Four of these carry a gantry along two steel rails at up to 6 m/min, and each takes at most 3 kN. Separate side rollers steer the gantry.

Measure across the rail from its centreline. The ground rail head is flat for 20.5 mm to each side. On one rail the wheel may wander 1.5 mm either way. The truck's wall stands 35 mm from the centreline on one side; the other side is open. The axle is fixed, 20 mm in diameter, with its centre 55 mm above the rail head. The wheel turns on two sealed ball bearings, 20 x 47 x 14 mm, whose outer faces lie 20 mm to each side of the centreline.

Scrapers clear the rail, but fine slag still gets under the tread. Output: 240 a year.

The axle's height fixes the diameter at 110 mm. As rollers do the steering, the wheel has no flange and is a plain ring, turned from C45 bar.

It is 40 mm wide, level with the bearings' outer faces. Chamfers of 2 mm leave a tread of 18 mm to each side. With 1.5 mm of wander it reaches 19.5 mm, still on the 20.5 mm flat. The truck's wall stays 15 mm away.

Line contact under 3 kN gives 0.418 x √(3000 x 210,000 / (36 x 55)) = 236 MPa, which is modest for steel. Grit is the harsher load, so the tread is hardened and ground.

Each bearing presses into a seat 14 mm deep, 0.01 mm under size, with a 0.5 mm lead-in. Between the seats the bore narrows to 41 mm. That leaves a shoulder 3 mm high and 12 mm long, which sets both outer rings.

The model, in FreeCAD:

```python
"""Wheel, drawn lying flat: z runs along the axle, across the rail, from the rail's centreline."""

import FreeCAD as App
import Part
from FreeCAD import Vector

Z = Vector(0, 0, 1)
SIDES = (-1, 1)
LEAD_IN = 0.5
SEAT_PRESS = 0.01
WHEEL_D = 110
WHEEL_W = 40
WHEEL_SHOULDER = 41
WHEEL_BEARING = (20, 47, 14)  # 6204


def sunk(shape, d, hole, point, along):
    """Countersink of 90 degrees."""
    return shape.cut(Part.makeCone(d / 2, hole / 2, (d - hole) / 2, point, along))


def seat(shape, d, point, along, depth):
    """Fitting bore with its lead-in."""
    shape = shape.cut(Part.makeCylinder(d / 2, depth, point, along))
    return sunk(shape, d + 2 * LEAD_IN, d, point, along)


wheel = Part.makeCylinder(WHEEL_D / 2, WHEEL_W, Vector(0, 0, -WHEEL_W / 2))
wheel = wheel.makeChamfer(2, [e for e in wheel.Edges if isinstance(e.Curve, Part.Circle)])
wheel = wheel.cut(Part.makeCylinder(WHEEL_SHOULDER / 2, WHEEL_W + 2, Vector(0, 0, -WHEEL_W / 2 - 1)))
for s in SIDES:
    wheel = seat(wheel, WHEEL_BEARING[1] - SEAT_PRESS, Vector(0, 0, s * WHEEL_W / 2), Z * -s, WHEEL_BEARING[2])

result = wheel.removeSplitter()
Part.show(result)
```
